A 6 kg portable console is carried by a bowed handle on its front wall. This part is the handle's core; rubber is moulded round it later. Origin: middle of the wall's outer face, x along the wall, y outward.

1. Two anchors hold the ends. Each has a flat seat at y 3.04, from x ±87 to ±132, and a 7 mm pillar at x ±108. A second pillar begins at x ±120.
2. Inside the anchors there is 26 mm of width, and ribs stand 1.5 mm above the seat.
3. It takes 240 N pulled outward at the middle.
4. A knock towards the wall must be absorbed, and the handle must return by itself.
5. At the middle its inner face is at least 31 mm from the wall, for rubber, fingers and a latch. Nothing stands beyond 45 mm.
6. Indoor use, damp hands. 500 a year.

To give under a knock and come back, the core has to be a spring. I use 301 stainless spring steel, 18 x 1.21 mm, laser cut, rolled and passivated. It passes under the anchor ribs with 0.3 mm to spare.

The bow has an inside radius of 155 mm over 35 degrees each way, then turns back to lie flat on the seats. Its inner face stands 34.5 mm from the wall.

Each end has a round-ended slot, 7.4 mm wide and 11.4 mm long. At rest the pillar sits at the slot's outer end, so an outward pull bears at once. A knock lets each end slide about 4 mm outward, up to the second pillar.

Treated as a pinned arch, the strip pulls on each pillar with 25 x 240 x 193/(128 x 31.4), about 290 N. The middle then bends at (240 x 193/4 - 290 x 31.4)/(18 x 1.21²/6), about 560 MPa, so the steel must be spring-hard.

The part in FreeCAD (millimetres):

```python
"""Handle strip. The origin is the middle of the front wall's outer face; here outward is -y, the reverse of the brief's y."""

from math import cos, radians, sin
import FreeCAD as App
import Part
from FreeCAD import Vector

ANCHOR_X = 109.5
ANCHOR_BASE = 3.04
ANCHOR_BOSSES, ANCHOR_BOSS_D = [-1.5, 14], 7  # the first is the strip's pillar
STRIP_T, STRIP_W, STRIP_END, STRIP_SLIDE = 1.21, 18, 115.8, 4
BOW_R, BOW_ANGLE, BOW_FLAT, KINK_R = 155, 35, 3, 8
BOW_OUT = ANCHOR_BASE + (BOW_R + KINK_R + STRIP_T) * (1 - cos(radians(BOW_ANGLE))) + BOW_FLAT * sin(radians(BOW_ANGLE))
KINK_X = (BOW_R + KINK_R + STRIP_T) * sin(radians(BOW_ANGLE)) + BOW_FLAT * cos(radians(BOW_ANGLE))
SIDES = (1, -1)


def line(start, end):
    return Part.LineSegment(start, end).toShape()


def arc(start, middle, end):
    return Part.Arc(start, middle, end).toShape()


def bow(side, radius, angle):
    """A point on the bow, by its angle from the middle."""
    a = radians(angle)
    return Vector(side * radius * sin(a), BOW_R - BOW_OUT - radius * cos(a), -STRIP_W / 2)


def kink(side, radius, angle):
    """A point on a kink, by its angle from the strip's straight end."""
    a = radians(angle)
    return Vector(side * (KINK_X - radius * sin(a)), radius * cos(a) - ANCHOR_BASE - STRIP_T - KINK_R, -STRIP_W / 2)


def end(side, y):
    """A corner of the strip's end."""
    return Vector(side * STRIP_END, y, -STRIP_W / 2)


def slot(x):
    """A slot along x, cut outward from the wall."""
    r = (ANCHOR_BOSS_D + 0.4) / 2
    left, right = x - STRIP_SLIDE / 2, x + STRIP_SLIDE / 2
    wire = Part.Wire([
        line(Vector(left, 0, -r), Vector(right, 0, -r)),
        arc(Vector(right, 0, -r), Vector(right + r, 0, 0), Vector(right, 0, r)),
        line(Vector(right, 0, r), Vector(left, 0, r)),
        arc(Vector(left, 0, r), Vector(left - r, 0, 0), Vector(left, 0, -r)),
    ])
    return Part.Face(wire).extrude(Vector(0, -2 * ANCHOR_BASE, 0))


BOW_OUTER, KINK_OUTER = BOW_R + STRIP_T, KINK_R + STRIP_T

outline = Part.Wire([
    # the face towards the wall, from left to right
    line(end(-1, -ANCHOR_BASE), kink(-1, KINK_OUTER, 0)),
    arc(kink(-1, KINK_OUTER, 0), kink(-1, KINK_OUTER, BOW_ANGLE / 2), kink(-1, KINK_OUTER, BOW_ANGLE)),
    line(kink(-1, KINK_OUTER, BOW_ANGLE), bow(-1, BOW_R, BOW_ANGLE)),
    arc(bow(-1, BOW_R, BOW_ANGLE), bow(1, BOW_R, 0), bow(1, BOW_R, BOW_ANGLE)),
    line(bow(1, BOW_R, BOW_ANGLE), kink(1, KINK_OUTER, BOW_ANGLE)),
    arc(kink(1, KINK_OUTER, BOW_ANGLE), kink(1, KINK_OUTER, BOW_ANGLE / 2), kink(1, KINK_OUTER, 0)),
    line(kink(1, KINK_OUTER, 0), end(1, -ANCHOR_BASE)),
    # the outer face, back to the left
    line(end(1, -ANCHOR_BASE), end(1, -ANCHOR_BASE - STRIP_T)),
    line(end(1, -ANCHOR_BASE - STRIP_T), kink(1, KINK_R, 0)),
    arc(kink(1, KINK_R, 0), kink(1, KINK_R, BOW_ANGLE / 2), kink(1, KINK_R, BOW_ANGLE)),
    line(kink(1, KINK_R, BOW_ANGLE), bow(1, BOW_OUTER, BOW_ANGLE)),
    arc(bow(1, BOW_OUTER, BOW_ANGLE), bow(1, BOW_OUTER, 0), bow(-1, BOW_OUTER, BOW_ANGLE)),
    line(bow(-1, BOW_OUTER, BOW_ANGLE), kink(-1, KINK_R, BOW_ANGLE)),
    arc(kink(-1, KINK_R, BOW_ANGLE), kink(-1, KINK_R, BOW_ANGLE / 2), kink(-1, KINK_R, 0)),
    line(kink(-1, KINK_R, 0), end(-1, -ANCHOR_BASE - STRIP_T)),
    line(end(-1, -ANCHOR_BASE - STRIP_T), end(-1, -ANCHOR_BASE)),
])
strip = Part.Face(outline).extrude(Vector(0, 0, STRIP_W))

slots = [slot(side * (ANCHOR_X + ANCHOR_BOSSES[0] - STRIP_SLIDE / 2)) for side in SIDES]

result = strip.cut(slots)
Part.show(result)
```
